- Job: cushions a robotic mower's chassis when its floating bumper hits a tree. Two work side by side.
- Datum: the lower face of a boss on the chassis, 8.4 mm across, with a vertical 3.3 mm pilot hole for a 4.2 mm tapping screw.
- Behind: the chassis wall, 10.3 mm from the hole's axis at the datum and 11.0 mm at 26 mm below it.
- Ahead: the bumper's inner face, 57 mm from the axis. It must move 5 mm freely before it touches.
- Then up to 7 mm of squeeze, at about 13 N/mm, so some 90 N at the end. It must spring back fully.
- The push should go into the wall, not into the screw.
- Outdoors, with rain, mud and grass.
- 40,000 a year.

Soft travel of 7 mm at only 13 N/mm rules out a solid block in this space, so the buffer is an upright loop that flattens. TPU springs back and can be injection moulded in one shot. It must be a polyether grade, which stands the weather; polyester ones break down in the wet.

The loop is 62 mm long in the direction of the push, 37 wide and 26 tall. Its front ends 51.8 mm ahead of the hole, which leaves the 5 mm of free travel. At the top its back lies 0.1 mm off the chassis wall, so the wall takes the push.

The loop's wall is 5.5 mm at the top and about 5 at the foot, from half a degree of draft on each side. The stiffness this gives is an estimate to be tested. Reckoned as a thin ring with straight sides, it is about 0.37 mm times the TPU's modulus, so 13 N/mm needs some 35 N/mm², near 90 Shore A. A lug 14 mm across and 3.5 thick, inside the loop at its back, takes the screw from below. Ahead of it 39 mm stay open, so the loop cannot close up on the lug.

The part in build123d (millimetres):

```python
"""Nose buffer. A rubber loop between the chassis's nose and the bumper, 5 short of it; its origin is the top of its screw's hole.

The pair should give 26 N/mm. With the 7 N/mm of the sprung posts that carry the floating bumper it stops the chassis from 0.5 m/s (0.95 J) in 11 mm and with 240 N, before the brakes help."""

import math
from build123d import *

DRAFT = 1.5
BIG = (4.2, 3.3, 4.6, 8.4)
TUB = (0, -140, 260, 504, 40)  # the chassis at its rim: x, y, width, length, corner
RIM_Z = 166
BUFFER_SCREW, BUFFER_SIZE, BUFFER_Z, BUFFER_WALL, BUFFER_LUG = (72, -401.5), (37, 62), (109, 135), 5.5, 3.5


def lean(height, angle=DRAFT):
    return abs(height) * math.tan(math.radians(angle))


def outline(points, radius=0):
    wire = Wire.make_polygon(points)
    return wire.fillet_2d(radius, wire.vertices()) if radius else wire


def tapered(x, y, width, length, radius, z0, z1, angle=DRAFT):
    """A rounded rectangle at z0 that narrows toward z1 (widens, if the angle is negative)."""
    def section(z, less):
        a, b = width / 2 - less, length / 2 - less
        return outline([(x - a, y - b, z), (x + a, y - b, z), (x + a, y + b, z), (x - a, y + b, z)], max(radius - less, 0.3) if radius else 0)
    return Solid.make_loft([section(z0, 0), section(z1, lean(z1 - z0, angle))], ruled=True)


def peg(x, y, diameter, z0, z1, angle=1):
    """A round post of that diameter at z0 that narrows toward z1 (widens, if the angle is negative)."""
    place = Plane((x, y, z0), x_dir=(1, 0, 0), z_dir=(0, 0, math.copysign(1, z1 - z0)))
    if not angle:
        return Solid.make_cylinder(diameter / 2, abs(z1 - z0), place)
    return Solid.make_cone(diameter / 2, diameter / 2 - lean(z1 - z0, angle), abs(z1 - z0), place)


def grown(plan, by):
    x, y, width, length, radius = plan
    return x, y, width + 2 * by, length + 2 * by, max(radius + by, 0.5)


def plan_at(z):
    return grown(TUB, -lean(RIM_Z - z))


(width, length), tall = BUFFER_SIZE, BUFFER_Z[1] - BUFFER_Z[0]
back = TUB[1] - plan_at(BUFFER_Z[1])[3] / 2 - BUFFER_SCREW[1] - 0.1
loop = (0, back - length / 2, width, length, width / 2 - 0.5)
with BuildPart() as buffer:
    add(tapered(*loop, 0, -tall, 0.5))
    add(tapered(*grown(loop, -BUFFER_WALL), 0, -tall, -0.5), mode=Mode.SUBTRACT)
    add(peg(0, 0, 14, 0, -BUFFER_LUG))
    add(peg(0, 0, BIG[2], 0, -BUFFER_LUG, 0), mode=Mode.SUBTRACT)

result = buffer.part
```
